- Wanted: a soft, full handle surface for a steel clamp lever, for wet bare hands.
- Datum: the lever's pivot axis on the centre plane; x along the lever, z up.
- Steel to cover: a channel of 2 mm sheet, open below, 8.3 mm wide with a half-round top at z = 21.5, ending at x = 64. Its rims rise from z = 16.3 at x = 37 to 17.2 at x = 53. There a barb drops 0.7 mm. Ahead of x = 37 the channel deepens into two cheeks.
- Load: 100 N from the thumb. The grip must not slide off or twist.
- Room: closed, x falls 8° toward the tip and the mounting face is 14 mm below the pivot. Leave 18 mm for fingers under the outer half. Width up to 32 mm.
- From -5 to 60 °C, in rain and wash water.
- 100,000 pieces a year.

A full grip on a narrow channel needs thick sides and a thin top. Dipping would give an even coat, so soft PVC is injection moulded over the steel. The grip is 17 mm wide at x = 58.5, with up to 4.3 mm of PVC beside the channel and about 1.2 mm above it. It runs 4.8 mm past the steel end, and about 21 mm stays free for fingers.

The PVC also fills the inside of the channel, so it holds the rims from both sides, and the barbs keep it from sliding off. A blade in the mould bears the steel from below and leaves a groove 1.6 to 2 mm wide along the underside.

The sections and the mouth lean 15°. Turned by that angle in the mould, the mouth stands parallel to the opening direction. Its edge is rounded to 0.8 mm.

CAD program (build123d, mm):

```python
"""Grip. Turned so that its mouth stands upright, as it lies in the mould."""

from math import cos, radians, tan, tanh
from build123d import *

SHEET = 2
CRANK = 16.5
PAST_CENTRE = 4  # degrees that the locked crank points below level
PIVOT_HOLE = 5
PIN_HOLE = 7.2
DROOP = 8  # degrees that the back falls toward the tip
CHEEK_GAP, CHEEK_R, CHEEK_SLOPE = 2 * SHEET + 0.3, 6, 28
CHEEK_Y = CHEEK_GAP / 2 + SHEET  # 304 folds no tighter than its thickness, so the back is fully round
BACK_X, BACK_Z = 19.5, 21.5
THROAT_Z, THROAT_SLOPE, THROAT_R = 6.8, 39, 10
TANG_END, TANG_DEPTH = 64, 4.3  # the channel runs on inside the grip
RIB_DEPTH, RIB_END = 5.4, 53  # its rims run deeper toward the throat, where a thumb bends it most
BARB = 0.7  # behind the rib, a barb on each rim keys the grip
CRANK_END = Vector(CRANK, 0).rotate(Axis.Z, DROOP - PAST_CENTRE)
GRIP_Z, GRIP_CROWN, GRIP_LEAN, GRIP_SECTIONS = 19, 4, 15, 28
MOUTH_X, MOUTH_R, LIP_R = 26.5, 10, 0.8
GRIP_QUARTER = [(1, 0), (0.96, 1.3), (0.9, 0.95)]  # control points of a section, in half widths and heights
CROWN_FADE = 3.5  # half width under which the crown sinks into the tip
GRIP_ROWS = [(26, 6.2, 9.6), (28, 6.2, 8.6), (30.5, 6.2, 6.8), (33.5, 6.3, 5.1), (36.5, 6.6, 4.3), (39.5, 7, 3.9), (45, 7.3, 3.8),
             (52, 7.9, 3.8), (58.5, 8.5, 3.6), (62.5, 8.1, 3.2), (65.5, 6.2, 2.6), (67.5, 3.5, 1.7), (68.8, 0.8, 0.5)]
GROOVE = [(BACK_Z - SHEET / 2, 56, 1.6), (THROAT_Z, 62, 2)]


def rounded(corners):
    """A face from corners (x, y, radius)."""
    with BuildSketch() as face:
        with BuildLine():
            FilletPolyline(*[c[:2] for c in corners], radius=[c[2] for c in corners], close=True)
        make_face()
    return face.sketch


def eye_corner(centre, start, end):
    """The corner (x, z, radius) that rounds a cheek about one of its holes, between two angles."""
    corner = centre + Vector(CHEEK_R / cos(radians(end - start) / 2), 0).rotate(Axis.Z, (start + end) / 2)
    return corner.X, corner.Y, CHEEK_R - 0.1


def cheek_outline():
    """Corners (x, z, radius) of a cheek: shoulder, nose, heel, throat and the rim of the tang."""
    rim, rear, slope = BACK_Z - TANG_DEPTH, CRANK_END.X + CHEEK_R, radians(CHEEK_SLOPE)
    above, below = 90 + CHEEK_SLOPE, 270 + DROOP - PAST_CENTRE
    ahead = (above + below) / 2
    throat = rear + (BACK_Z - RIB_DEPTH - THROAT_Z) / tan(radians(THROAT_SLOPE))
    return [(BACK_X, CHEEK_R / cos(slope) + BACK_X * tan(slope), 1),
            eye_corner(Vector(), above, ahead), eye_corner(Vector(), ahead, below), eye_corner(CRANK_END, below, 360),
            (rear, THROAT_Z, THROAT_R), (throat, BACK_Z - RIB_DEPTH, THROAT_R), (RIB_END, rim, 1), (RIB_END + BARB, rim - BARB, 1), (TANG_END, rim, 1)]


def lever_form():
    """One blank folded to a U: two cheeks, and a round back that runs on as the tang."""
    with BuildPart() as form:
        with BuildSketch(Plane.YZ), Locations((0, -CHEEK_Y)):
            SlotCenterToCenter(2 * BACK_Z, 2 * CHEEK_Y, rotation=90)
            SlotCenterToCenter(2 * BACK_Z, CHEEK_GAP, rotation=90, mode=Mode.SUBTRACT)
        extrude(amount=TANG_END + 1, both=True)
        with BuildSketch(Plane.XZ):
            add(rounded([(BACK_X, BACK_Z + 1, 0), *cheek_outline(), (TANG_END, BACK_Z + 1, 0)]))
        extrude(amount=CHEEK_Y + 1, both=True, mode=Mode.INTERSECT)
    return form.part


def make_lever():
    with BuildPart() as lever:
        add(lever_form())
        with BuildSketch(Plane.XZ):
            Circle(PIVOT_HOLE / 2)
            with Locations(CRANK_END):
                Circle(PIN_HOLE / 2)
        extrude(amount=CHEEK_Y, both=True, mode=Mode.SUBTRACT)
    return lever.part


def grip_form():
    """The grip's outside: full, rounded sections that lean as its mouth does."""
    guide, lean = Spline(GRIP_ROWS), Vector(1, 0, 0).rotate(Axis.Y, -GRIP_LEAN)
    with BuildPart() as form:
        for step in range(GRIP_SECTIONS + 1):
            x, half, depth = guide @ (step / GRIP_SECTIONS)
            with BuildSketch(Plane((x, 0, GRIP_Z), (0, 1, 0), lean)):
                with BuildLine():
                    for height in (GRIP_CROWN * tanh(half / CROWN_FADE), -depth):
                        quarter = [(y * half, z * height) for y, z in GRIP_QUARTER]
                        Bezier(*quarter, *[(-y, z) for y, z in quarter[::-1]])
                make_face()
        loft()
        with BuildSketch(Plane((MOUTH_X, 0, GRIP_Z), lean, lean.rotate(Axis.Y, -90))):
            Rectangle(MOUTH_R, 2 * MOUTH_R)
            Circle(MOUTH_R, align=(Align.MIN, Align.CENTER), mode=Mode.SUBTRACT)
        extrude(amount=BACK_Z, both=True, mode=Mode.SUBTRACT)
        fillet(form.faces().filter_by(GeomType.CYLINDER).edges(), LIP_R)
        for z, end, width in GROOVE:
            with BuildSketch(Plane.XY.offset(z)):
                SlotCenterToCenter(2 * end, width)
        loft(mode=Mode.SUBTRACT)
    return form.part


with BuildPart() as grip:
    with Locations(Rot(0, GRIP_LEAN, 0)):
        add(grip_form())
        add(make_lever(), mode=Mode.SUBTRACT)

result = grip.part
```
